Between the upper-arm cover of a humanoid robot and its elbow, a short stretch of the metal arm would show. A trim piece has to close it. Heights are above the elbow axis, on the arm's line.

- The metal tang is 31 mm wide (along the elbow axis) and 20 deep. It runs straight from 34 mm upward, and the piece can be slid on from above before the arm is joined.
- The cover above ends at 46 mm, 50 wide and 36 deep, 1 mm off centre toward the body.
- Below lies the elbow barrel, 65 mm across and 67 long.
- The elbow bends 130° to the front. The forearm's cover then comes up to a plane through the elbow axis, 25° in front of the arm's line.
- One design should serve left and right arms; the right one is turned half round.
- It carries no load. 200 a year, without moulds.

The folded forearm decides the lower edge. At 34 mm above the axis, a plane at 25° leaves 15.9 mm in front of the arm's line. The collar starts 18 mm deep on each side, like the cover above it, and narrows to 15 at the bottom. If it kept its 18 mm it would hit the forearm. Along the elbow axis it widens from 50 to 58 mm, toward the ends of the barrel.

It runs from 34 to 45.5 mm, which leaves 1.5 mm over the barrel and a 0.5 mm seam under the cover. Front and back are alike, so the same piece turned half round fits the other arm.

The hole follows the tang with 0.25 mm of play front and back. Sideways the play lies nearly all on one side, so that the other face sits close enough to bond. The outline changes all the way down, and 200 a year carry no mould, so it is sintered in PA12 and painted.

The model, in build123d:

```python
"""Arm collar."""

import math
from bisect import bisect
from itertools import accumulate
from build123d import *

UPPER_ARM = 246
PRINT_PLAY = 0.25  # round what sits in a printed piece
ARM_COLLAR_ROWS = [(200.5, -26, 24, -18, 18, 3.2, 0), (206, -28, 26, -16, 16, 3.2, 0), (212, -30, 28, -15, 15, 3.2, 0)]
LIMB = Plane((0, 0, 0), x_dir=(0, 0, -1), z_dir=(0, -1, 0))  # rows run down, front is up
CUT = Mode.SUBTRACT
FAR = 400


def section(x, y0, y1, z0, z1, n, mid, slope, side):
    """The outline across X at x: y0 to y1 wide at height mid, z0 to z1 high. n: 2 an ellipse, 3 full, 6 nearly square; (above, below) if they differ. Both halves lean in from mid by slope, the draft."""
    y, half, edges = (y0 + y1) / 2, (y1 - y0) / 2, []
    for high, power in zip((z1 - mid, z0 - mid), n if isinstance(n, tuple) else (n, n)):
        if abs(high) < 1e-6:
            edges.append(Edge.make_line((x, y1, mid), (x, y0, mid)))
            continue
        lean = min(slope * abs(high), 0.6 * half)
        turns = [k * math.pi / 400 for k in range(401)]
        rise = [abs(math.sin(t)) ** (2 / power) if 0 < k < 400 else 0 for k, t in enumerate(turns)]
        fine = [Vector(x, y + (half - lean * r) * math.copysign(abs(math.cos(t)) ** (2 / power), math.cos(t)), mid + high * r) for t, r in zip(turns, rise)]
        run = [0, *accumulate((b - a).length for a, b in zip(fine, fine[1:]))]
        spots = [(bisect(run, s := run[-1] * k / 12) - 1, s) for k in range(1, 12)]
        points = [fine[0], *(fine[i] + (fine[i + 1] - fine[i]) * ((s - run[i]) / (run[i + 1] - run[i])) for i, s in spots), fine[-1]]
        ways = [Vector(0, -lean, way * high).normalized() * (run[-1] / 12) for way in (1, -1)]
        edges.append(Edge.make_spline(points, ways, parameters=list(range(13)), scale=False))
    return Wire([edges[side < 0], Edge.make_line((x, y0, mid), (x, y1, mid))] if side else edges)


def rounded(s, depth, how):
    """Rows that close the end s over depth: a "dome", a barrel about "y" or "z" (which narrows at its tip, for draft), a "wheel" about y with round edges, or "flat" with an edge of that radius."""
    x, y0, y1, z0, z1, n, mid = s
    y, out = (y0 + y1) / 2, []
    for f in (0.12, 0.2, 0.3, 0.4, 0.5, 0.6, 0.7, 0.8, 0.87, 0.93, 0.97, 0.99, 1):
        fy, fz = {"dome": (f, f), "y": (1, f), "wheel": (1 - 0.35 * (1 - f) ** 2, f), "z": (f, 1 - (1 - f) ** 4 * 1.3), "flat": (1, 1)}[how]
        edge = abs(depth) * (1 - f) * (how == "flat")
        out.append((x + depth * (1 - math.sqrt(1 - f * f)), y + (y0 - y) * fy + edge, y + (y1 - y) * fy - edge, mid + (z0 - mid) * fz + edge, mid + (z1 - mid) * fz - edge, n, mid))
    return out


def even(rows):
    """Rows at even steps, on curves that pass through the given ones and never overshoot them: a loft through uneven sections bulges."""
    flat = [(*r[:5], *(r[5] if isinstance(r[5], tuple) else (r[5], r[5])), r[6]) for r in rows]
    steps = [math.hypot(b[0] - a[0], max(abs(v - u) for u, v in zip(a[1:5], b[1:5]))) for a, b in zip(flat, flat[1:])]
    rates = [[(v - u) / h for u, v in zip(a, b)] for a, b, h in zip(flat, flat[1:], steps)]
    slopes = [rates[0], *([2 * p * q / (p + q) if p * q > 0 else 0 for p, q in zip(a, b)] for a, b in zip(rates, rates[1:])), rates[-1]]
    out, count = [], min(max(round(sum(steps) / 15), 20), 40)
    for i in range(count):
        s, k = i * sum(steps) / (count - 1), 0
        while k < len(steps) - 1 and s > steps[k]:
            s, k = s - steps[k], k + 1
        t, h = s / steps[k], steps[k]
        r = [(1 + 2 * t) * (1 - t) ** 2 * a + t * (1 - t) ** 2 * h * p + t * t * (3 - 2 * t) * b + t * t * (t - 1) * h * q for a, b, p, q in zip(flat[k], flat[k + 1], slopes[k], slopes[k + 1])]
        out.append((*r[:5], (r[5], r[6]), r[7]))
    return out


def laid(rows, wall, start, end, past):
    rows = [(*r[:5], r[5] if len(r) > 5 else 2.5, r[6] if len(r) > 6 else (r[3] + r[4]) / 2) for r in rows]
    if wall:
        slope = lambda k, i: (rows[min(k + 1, len(rows) - 1)][i] - rows[max(k - 1, 0)][i]) / (rows[min(k + 1, len(rows) - 1)][0] - rows[max(k - 1, 0)][0])
        rows = [(r[0], *(r[i] + wall * math.hypot(1, slope(k, i)) * (1 if i % 2 else -1) for i in range(1, 5)), *r[5:]) for k, r in enumerate(rows)]
    for way, how in ((1, start), (-1, end)):
        first, rest = (rows[0], rows[1:]) if way > 0 else (rows[-1], rows[-2::-1])
        first = (first[0] + way * (wall if how else -past * bool(wall)), *first[1:])
        rows = ((rounded(first, way * max(how[0] - wall, 1), how[1]) if how else [first]) + rest)[::way]
    return even(rows)


def body(rows, wall=0.0, start=None, end=None, side=0, past=1.0, draft=1.5, at=Plane.XY):
    """A smooth solid along X through rows (x, y0, y1, z0, z1, n, mid); n and mid may be left off; mid = z0 (a flat bottom) is for solid bodies with square or dome ends only.
    start, end: (depth, "dome", "y", "wheel", "z" or "flat") closes that end inside the first or last x, round or with an edge radius, and the next row lies further in than depth; None cuts it square and leaves it open.
    With wall: the room inside, which runs past an open end. side: 1 or -1 gives only what lies above or below mid; a room then reaches 1 past it, so that a half shell is the one less the other. at: where X, Y and Z lie."""
    rows = [(*r[:6], r[6] - side * bool(wall)) for r in laid(rows, wall, start, end, past)]
    near = [(rows[max(k - 1, 0)], rows[min(k + 1, len(rows) - 1)]) for k in range(len(rows))]
    steep = [min(math.hypot(1, max(abs(b[1] - a[1]), abs(b[2] - a[2])) / (b[0] - a[0])), 4) for a, b in near]
    return Solid.make_loft([at * section(*r, math.tan(math.radians(draft)) * s, side) for r, s in zip(rows, steep)])


def block(x0, x1, y0, y1, z0, z1):
    return Solid.make_box(abs(x1 - x0), abs(y1 - y0), abs(z1 - z0), Plane((min(x0, x1), min(y0, y1), min(z0, z1))))


def cut(*tools):
    add([t for group in tools for t in (group if isinstance(group, list) else [group])], mode=CUT)


def limb(rows, wall=0, side=0, **ends):
    return body(rows, wall, side=side, draft=0, at=LIMB, **ends)


TANG = (15.5, 10)


def spread_box(sizes, more=0):
    return block(*(v + more * s for pair in sizes for v, s in zip(pair, (-1, 1))))


def bonded_room(sizes):
    """The pocket of a printed piece for a box that is bonded to its +x side."""
    return spread_box(sizes, PRINT_PLAY).moved(Pos(0.05 - PRINT_PLAY, 0, 0))


with BuildPart() as collar, Locations((0, 0, UPPER_ARM)):
    add(limb(ARM_COLLAR_ROWS))
    cut(bonded_room(((-TANG[0], TANG[0]), (-TANG[1], TANG[1]), (-FAR, 0))))

result = collar.part
```
